Under each stacking battery module, in a well 65 x 85 mm and 30 mm deep, this part holds the contacts that meet the module below at up to 701 V, in sheltered yards. From the well's centre and the module's underside, three 5.7 mm pins stand 16 mm apart on a line 5 mm off centre, shoulders at 30 mm and tips at 14.5 mm (earth, in the middle, 11.5 mm), with four 3 mm signal contacts at 4.5 mm pitch 13 mm beside them; cable screws end up to 28 mm above the shoulders, and the well's roof has a 29 x 51 mm opening and M4 threads on 42 x 60 mm. From below come a 10.4 mm nose round each pin, 26.1 mm high, and a 6 x 20 mm block round the signal contacts, 24 mm high, both up to 1 mm off centre, a 36 x 61 mm foam ring, 5.1 mm wide, to be pressed to 3 mm above its seat at 5.1 mm, and four guide tips up to 26.4 mm high, 23 and 33 mm from centre; a 12 mm ball must not touch a power pin, and yearly demand is 30,000.

The housing must insulate, seal, and find its partner. I mould it in flame-retardant PBT with 30% glass, round its three pins.

- Each pin stands in a collar of 11.4 mm bore, 0.5 mm clear of the nose all round. A 12 mm ball stops 1.6 mm short of the power pins. A thin, tapered finger may still touch one.
- The 3 mm flange has 8 mm holes for 6 mm shoulder screws, so the plug floats 1 mm each way. A foam gasket fills the 2 mm between flange and roof.
- The 33 x 58 mm shroud ends at 8.1 mm and presses the foam ring to 3 mm. Its rim stays on the ring even when the plug has floated 1 mm.
- Notches 14 mm wide and 5.5 mm deep in the flange's four sides let the guide tips in.
- Behind, 1.8 mm barriers separate the cable lugs. They rise 28 mm above the pins' shoulders, about level with the highest screws.

The model, in CadQuery:

```python
"""Plug housing. Moulded round its pins, each deep in a collar that is narrower than a finger. It floats on its shoulder screws."""

import cadquery as cq


def corners(length, width):
    return [(i * length / 2, j * width / 2) for j in (-1, 1) for i in (-1, 1)]


def spaced(count, pitch):
    return [(k - (count - 1) / 2) * pitch for k in range(count)]


WELL_H = 30
STACK_SEALED = 3
DRAFT = 1
FLANGE_SIZE, FLANGE_T, FLANGE_SCREWS = (54, 72), 3, corners(42, 60)
SHROUD_SIZE, SHROUD_R, SHROUD_WALL = (33, 58), 10, 2.5
POLES = [(5, y) for y in spaced(3, 16)]  # return, earth, cell string
PIN_D = 5.7
PIN_L = 15.5
COLLAR_D, COLLAR_BORE, LEAD_IN, KEY_POCKET = 14.2, 11.4, 0.7, (7, 3)
SIGNAL_X = -8
SIGNAL_PITCH = 4.5
SIGNAL_D = 3
SIGNAL_BLOCK = (6, 20, 2)
SIGNALS = [(SIGNAL_X, y) for y in spaced(4, SIGNAL_PITCH)]
BARRIER_T = 1.8
BARRIER_H = 28
GUIDE_T = 1.9
HORN_NOTCH = (11, 14)
SHOULDER_D, PLUG_SHOULDER, SOCKET_SHOULDER, FLOAT = 6, 5, 7, 1
PLUG_DECK, PLUG_FLOOR, SOCKET_FLOOR = WELL_H - PLUG_SHOULDER, WELL_H, SOCKET_SHOULDER - GUIDE_T
PLUG_RIM = SOCKET_FLOOR + STACK_SEALED
SEAT_D, SEAT_L, SEAT_WALL, SHANK_D, SHANK_L, NECK_D, NECK_ZS = 9, 8, 1.7, 10.5, 20, 7.5, (-6, -4)


def grown(size, by):
    return size[0] + 2 * by, size[1] + 2 * by


def rounded(length, width, radius):
    return cq.Sketch().rect(length, width).vertices().fillet(radius)


def shroud(by):
    return rounded(*grown(SHROUD_SIZE, by), SHROUD_R + by)


def contact_seats(floor):
    """The housing's back, from the flange's lower face: a boss for each pin, a block for the signal contacts, and barriers between the lugs."""
    x, pitch = POLES[2]
    bosses = cq.Workplane("XY").pushPoints(POLES).circle(SEAT_D / 2 + SEAT_WALL).extrude(floor + SEAT_L, taper=DRAFT / 2)
    block = (
        cq.Workplane("XY", origin=(SIGNAL_X, 0, 0))
        .placeSketch(rounded(*SIGNAL_BLOCK))
        .extrude(SEAT_L, taper=DRAFT / 2)
    )
    walls = (
        cq.Sketch()
        .push([(x, -pitch / 2), (x, pitch / 2)])
        .rect(pitch, BARRIER_T)
        .push([(x - pitch / 2, 0)])
        .rect(BARRIER_T, 3 * pitch)
        .reset()
        .clean()
    )
    barriers = cq.Workplane("XY").placeSketch(walls).extrude(floor + BARRIER_H, taper=DRAFT / 2)
    return bosses.union(block).union(barriers)


def contact(d, length):
    """Shank, knurled seat and nose. The housing locks in the knurl and in the neck across it."""
    shank, seat, neck, (low, high) = SHANK_D / 2, SEAT_D / 2, NECK_D / 2, NECK_ZS
    return (
        cq.Workplane("XZ")
        .polyline([(0, -SHANK_L), (shank, -SHANK_L), (shank, -SEAT_L), (seat, -SEAT_L), (seat, low), (neck, low), (neck, high), (seat, high),
                   (seat, 0), (d / 2, 0), (d / 2, length), (0, length)])
        .close()
        .revolve(360, (0, 0, 0), (0, 1, 0))
    )


deck = cq.Workplane("XY", origin=(0, 0, PLUG_DECK))
rim = cq.Workplane("XY", origin=(0, 0, PLUG_RIM))
depth = PLUG_DECK - PLUG_RIM
pocket = POLES[0][0], SHROUD_WALL + (KEY_POCKET[1] - SHROUD_SIZE[1]) / 2

plug = (
    deck.placeSketch(shroud(0)).extrude(-depth, taper=DRAFT / 2)
    .cut(rim.placeSketch(shroud(-SHROUD_WALL)).extrude(depth, taper=DRAFT / 2))
    .union(deck.pushPoints(POLES).circle(COLLAR_D / 2).extrude(-depth, taper=DRAFT / 2))
    .union(deck.pushPoints([pocket]).rect(*grown(KEY_POCKET, 1.5)).extrude(-depth, taper=DRAFT / 2))
    .cut(rim.pushPoints([pocket]).rect(*KEY_POCKET).extrude(depth, taper=DRAFT / 2))
)

length, width = FLANGE_SIZE
notch_depth, notch_width = HORN_NOTCH
flange = (
    cq.Sketch()
    .rect(length, width)
    # room for the tips of the guide's horns
    .push([(-length / 2, 0), (length / 2, 0)])
    .rect(notch_depth, notch_width, mode="s")
    .push([(0, -width / 2), (0, width / 2)])
    .rect(notch_width, notch_depth, mode="s")
    .reset()
    .vertices()
    .fillet(2.5)
)
plug = (
    plug.union(deck.placeSketch(flange).extrude(FLANGE_T, taper=DRAFT))
    .union(contact_seats(PLUG_FLOOR - PLUG_DECK).translate((0, 0, PLUG_DECK)))
    .union(deck.pushPoints(POLES).circle(COLLAR_BORE / 2 + 2).extrude(PLUG_FLOOR - PLUG_DECK + 2, taper=DRAFT))
    .cut(rim.pushPoints(POLES).circle(COLLAR_BORE / 2).extrude(PLUG_FLOOR - PLUG_RIM, taper=DRAFT / 2))
    .cut(rim.pushPoints(POLES).circle(COLLAR_BORE / 2 + LEAD_IN).extrude(2 * LEAD_IN, taper=45))
)

pin = contact(PIN_D, PIN_L).rotate((0, 0, 0), (1, 0, 0), 180)
for x, y in POLES:
    plug = plug.cut(pin.translate((x, y, PLUG_FLOOR)))

top = cq.Workplane("XY", origin=(0, 0, PLUG_FLOOR + BARRIER_H))
for places, d in ((SIGNALS, SIGNAL_D), (FLANGE_SCREWS, SHOULDER_D + 2 * FLOAT)):
    plug = plug.copyWorkplane(top).pushPoints(places).hole(d)

result = plug
```
